At the open end of an actuator's housing, this piece guides a ground 40 mm rod and keeps dirt out. The housing is octagonal, 80 mm across the main flats and 106 mm across the diagonal ones outside, 70 and 76 mm inside, with M8 threads at the corners of a 64 mm square in its end face. Taking that face as zero, a buffer ring of 43 x 64 mm strikes 20 mm inside with up to 22 kN, and the rod's head, 60 mm across, comes down to 36 mm outside, or to 21 mm when the actuator runs into its lower buffer at full speed. A pressed bush of 40 x 44 x 30 mm and a polyurethane wiper of 40 x 50 x 7 mm, whose lip stands out another 2.5 mm, must be held. The yearly need is 30, for indoor use.

The gland has to centre the bush in the housing and take the buffer's blow, so I make it one block of 6061-T6 with a spigot and a flange.

The spigot is 20 mm long and 69.9 mm across its flats, 0.1 mm less than the bore, and ends where the buffer must strike. Between the bush's bore and the buffer's edge about 1600 mm² of face remains, so 22 kN presses it with 14 MPa. The flange is also 20 mm thick and follows the housing's outline. It leaves 16 mm to the rod's head, and an M8 x 40 screw still reaches 20 mm into the housing. When the lower buffer is squeezed at full speed, only 1 mm is left: the rod's head passes between the screws' heads, which stand 77 mm apart across the corners, but it pinches the wiper's lip by 1.5 mm. After such a blow the wiper must be inspected, and renewed if its lip is damaged.

Along the axis, 30 mm of bush, a 3 mm land and a 7 mm wiper seat fill the 40 mm exactly. The land keeps bush and wiper apart and clears the rod by 0.5 mm all round. The wiper's seat is a plain bore, open to the outside, and would not hold a wiper of bare polyurethane: the rod would drag it out. So I choose a polyurethane wiper in a steel case, of the same size, and bore its seat to 50 H8. The case is pressed in against the land, flush with the flange's face, and holds by its fit; even after a blow at full speed the rod's head stays 1 mm clear of it.

Two milling set-ups make the piece, and the screw holes are drilled in a jig.

CAD program (CadQuery, mm):

```python
"""Gland. z = 0 is the spigot's inner end, 20 mm inside the housing's end face; z points out of the housing."""

import math
import cadquery as cq

CLEAR = {3: 3.4, 4: 4.5, 5: 5.5, 6: 6.6, 8: 9, 10: 11, 12: 13.5, 16: 17.5, 20: 22}
LEAD_IN = 0.5
BARREL = (80, 106)
SPIGOT = (69.9, 74)
BARREL_SCREWS = [(x, y) for x in (-32, 32) for y in (-32, 32)]
GLAND_SPIGOT, GLAND_H = 20, 40
BUSH, WIPER = (40, 44, 30), (40, 50, 7)  # both pressed in; the wiper has a steel case, and its seat is bored to H8


def octagon_corners(size):
    flats, diagonal = size
    h = flats / 2
    s = diagonal * math.cos(math.radians(45)) - h
    return [(h, -s), (h, s), (s, h), (-s, h), (-h, s), (-h, -s), (-s, -h), (s, -h)]


def prism(size, z0, z1):
    return cq.Workplane("XY", origin=(0, 0, z0)).polyline(octagon_corners(size)).close().extrude(z1 - z0)


def turned(outline):
    """Revolves a list of (diameter, z) about z."""
    return cq.Workplane("XZ").polyline([(d / 2, z) for d, z in outline]).close().revolve(360, (0, 0, 0), (0, 1, 0))


bore = turned([(0, 0), (BUSH[1] + 2 * LEAD_IN, 0), (BUSH[1], LEAD_IN), (BUSH[1], BUSH[2]), (BUSH[0] + 1, BUSH[2]), (BUSH[0] + 1, GLAND_H - WIPER[2]),
               (WIPER[1], GLAND_H - WIPER[2]), (WIPER[1], GLAND_H - LEAD_IN), (WIPER[1] + 2 * LEAD_IN, GLAND_H), (0, GLAND_H)])

gland = (
    prism(BARREL, GLAND_SPIGOT, GLAND_H)
    .faces(">Z").workplane(origin=(0, 0, GLAND_H))
    .pushPoints(BARREL_SCREWS).hole(CLEAR[8])
    .union(prism(SPIGOT, 0, GLAND_SPIGOT))
    .cut(bore)
)

result = gland
```
